We need 10 small weights a year, two for each drone, for the ends of the bar that steadies the upper rotor. The bar's inertia is settled: each weight should have a mass of 2.5 g, within 0.2 g, with its middle about 55 mm from the mast axis.

Each goes on the end of a 2.5 mm steel rod. The rod's end is 52.5 mm from the mast axis, and its last 5.5 mm have an M2.5 thread. The bar turns at up to 2,100 rpm, indoors, and now and then strikes a wall or a hand. Students will fit the weights by hand.

At 2,100 rpm (220 rad/s) a 2.5 g weight pulls with 0.0025 × 220² × 0.055 = 6.7 N. A few turns of M2.5 hold that easily, so the mass and the handling decide the shape.

I turn it from 6061 aluminium, 9.5 mm across and 14 mm long, which comes to about 2.55 g with its hole. Brass would make a smaller piece, but this size is easier to grip while screwing it on.

The thread is 6 mm deep, with the drill going on to 7.5 mm for the tap. The rod enters 4.5 mm, so it never bottoms, and the weight reaches from 48 to 62 mm, with its middle at 55 mm. The outer end stays closed.

Both rims have a 0.7 mm chamfer, since the bar may strike a hand. Thread locker holds the weight in place, and black paint finishes it.

The part in CadQuery (millimetres):

```python
"""Weight. The mouth of its hole is at z = 0, 48 mm from the mast axis, and z runs outward along the bar."""

import cadquery as cq

M25, M25_CORE = 2.5, 2.05
WEIGHT_D = 9.5
WEIGHT_L = 14
WEIGHT_CHAMFER = 0.7
WEIGHT_HOLE_L = 6
WEIGHT_PILOT_L = 7.5


def bore(d, depth):
    """A hole of that depth, to be cut from the piece."""
    return cq.Workplane("XY").circle(d / 2).extrude(depth)


weight = (
    cq.Workplane("XY")
    .circle(WEIGHT_D / 2)
    .extrude(WEIGHT_L)
    .faces("<Z or >Z")
    .edges()
    .chamfer(WEIGHT_CHAMFER)
    .cut(bore(M25, WEIGHT_HOLE_L))
    .cut(bore(M25_CORE, WEIGHT_PILOT_L))
)

result = weight
```
